Each driven wheel of a small robot car sits on a 9 g servo that lies on its side under the deck. This part hangs the servo there. The datum is the deck's underside, midway between two openings.

- The deck is 3 mm thick and ends 18 mm behind the datum. Its openings are crossed slots, 6.8 x 3.25 mm, with centres 9 mm to each side of the datum along the car.
- The servo case is 22.8 mm long and 12.2 mm high, centred on the datum, with its top 6.4 mm down. Its ears, 32.3 mm long over all, lie against this part's outer face.
- A cross-tie 3 mm thick passes over the middle of the case, from 4.4 to 6.4 mm down.
- The floor is 42.5 mm down.
- Loads: 4.5 N upward from the wheel, and 0.13 N m about the axle at stall.
- Servo and part separate by hand.
- 2,000 a year.

The upward load is easy if the case bears directly on solid material, so a bar 6.4 mm deep fills the space between case and deck. A notch 3.25 mm wide and 2.25 mm deep in its underside lets the cross-tie through.

Below the bar hang two sprung jaws, 2.7 mm thick. Each is cut 0.15 mm inside the end of the case to squeeze it, and its hook is cut to reach 0.9 mm underneath. To pass the case, a jaw bends 0.9 mm over about 12.4 mm, a strain of 3 x 2.7 x 0.9 / (2 x 12.4²) = 2.4%. Acetal takes that repeatedly, so I laser cut the part from 3 mm acetal sheet. Slots 2.4 mm wide separate the jaws from the outer wings.

Two split pegs hold it to the deck. The top edge bears on the deck over 41 mm, from 23 mm ahead of the datum to the deck's end 18 mm behind it. Tipping about that end, the stall torque pulls the far peg with only about 130 / (18 + 9) = 4.8 N.

The part in build123d (millimetres):

```python
"""Servo mount. Hangs from y = 0. The car's weight bears on the bar; two jaws between the wings squeeze the case's ends and hook under it."""

from build123d import *

SHEET = 3  # white acetal, set to each batch as measured; the deck's crossed slots and the notch for the tie follow it
PLATE = 3  # red acrylic, set to each batch as measured; the pegs' catches follow it
PLAY = 0.25  # of a sheet in a slot, and under a hook
GRID = 18  # between the two pegs, as between the deck's crossed slots
STAR_W = SHEET + PLAY
STAR_TIP_R = 0.3
DECK_TOP = 45.5
DECK_UNDER = DECK_TOP - PLATE
PEG_W = 6.6
PEG_HEAD, HEAD_GAP = 3.4, 2.2  # height beyond the sheet, and room between the two heads
BARB = 0.6
PRONG = 1.25
PEG_DRAW = 0.25  # the barb's 45 degree catch starts so far inside the sheet, and draws the shoulder tight
SLIT_DEEP = 3.9  # into a narrow foot
RELIEF_W, RELIEF_DEEP = 2.2, 2  # frees a prong from a wide shoulder
ROOT_W, ROOT_DEEP = 0.8, 1  # rounds a prong's root beside a narrow shoulder
SERVO_L = 22.8
SERVO_W = 12.2
AXLE_Z = 30
WING_W, WING_DEEP = 53, 26
SERVO_JAW, SERVO_JAW_GAP, SERVO_SQUEEZE, SERVO_HOOK = 2.7, 2.4, 0.15, 0.75
BAY_TOP = AXLE_Z + SERVO_W / 2 - DECK_UNDER  # the servo's upper side, from the deck
TIE_TONGUE = 2


def outline(*corners, mirrored=False):
    """A face through corners (x, y) or (x, y, radius); mirrored, they are its right half."""
    if mirrored:
        corners += tuple((-x, *rest) for x, *rest in reversed(corners) if x)
    with BuildSketch() as face:
        Polygon(*[corner[:2] for corner in corners], align=None)
        for x, y, *radius in corners:
            if radius:
                fillet(face.vertices().sort_by_distance((x, y, 0))[0], radius[0])
    return face.sketch


def peg(grip=PLATE, gap=HEAD_GAP):
    """Two barbed prongs that stand on y = 0 and pass through sheets of that thickness; gap lies between their heads."""
    side, catch, top = PEG_W / 2, grip - PEG_DRAW, grip + PEG_HEAD
    tip = side - 0.3
    round_off = (tip - gap / 2) / 2
    prong = outline((side - PRONG, 0), (side, 0), (side, catch), (side + BARB, catch + BARB), (side + BARB, grip + 1, 1), (tip, top, round_off),
                    (gap / 2, top, round_off), (gap / 2, grip + 1.2, 0.5), (side - PRONG, grip, 0.5))
    with BuildSketch() as prongs:
        add(prong)
        mirror(prong, Plane.YZ)
    return prongs.sketch


def peg_slit(deep=SLIT_DEEP, reliefs=False):
    """The round-ended cuts below y = 0 that give a peg's prongs their length and round their roots."""
    notch_w, notch_deep = (RELIEF_W, deep) if reliefs else (ROOT_W, ROOT_DEEP)
    with BuildSketch() as cuts:
        RectangleRounded(PEG_W - 2 * PRONG, 2 * deep, 1.5)
        with GridLocations(PEG_W + notch_w, 0, 2, 1):
            SlotOverall(2 * notch_deep, notch_w, rotation=90)
    return cuts.sketch


top, bottom, wing = BAY_TOP, BAY_TOP - SERVO_W, WING_W / 2
side, jaw = SERVO_L / 2 + PLAY, SERVO_L / 2 - SERVO_SQUEEZE
blank = outline((wing - 0.5, 0, 3), (wing - 0.5, top - 2, 3), (wing - 1.5, top - 5.5, 1), (wing + 0.5, top - 9, 1.2), (wing - 4.5, bottom, 4),
                (side + SERVO_JAW - 0.5, -WING_DEEP, 1), mirrored=True)
window = outline((side, top, 0.8), (side, bottom + 5), (jaw, bottom + 3), (jaw, bottom - PLAY), (jaw - SERVO_HOOK, bottom - PLAY),
                 (jaw - SERVO_HOOK, bottom - 1.5, 1), (side + 0.5, -WING_DEEP), mirrored=True)
prongs, slit = peg(), peg_slit(RELIEF_DEEP, reliefs=True)
with BuildPart() as mount:
    with BuildSketch() as profile:
        add(blank)
        add(window, mode=Mode.SUBTRACT)
        with Locations((0, top)):  # takes the tie's tongue
            RectangleRounded(STAR_W, 2 * (TIE_TONGUE + PLAY), STAR_TIP_R, mode=Mode.SUBTRACT)
        with Locations((0, top - WING_DEEP / 2)), GridLocations(2 * (side + SERVO_JAW) + SERVO_JAW_GAP, 0, 2, 1):  # frees each jaw
            SlotOverall(WING_DEEP, SERVO_JAW_GAP, rotation=90, mode=Mode.SUBTRACT)
        fillet([v for v in profile.vertices() if v.Y < bottom and abs(abs(v.X) - side - SERVO_JAW - SERVO_JAW_GAP) < 0.01], 1)
        with GridLocations(GRID, 0, 2, 1):
            add(slit, mode=Mode.SUBTRACT)
            add(prongs)
    extrude(amount=SHEET / 2, both=True)

result = mount.part
```
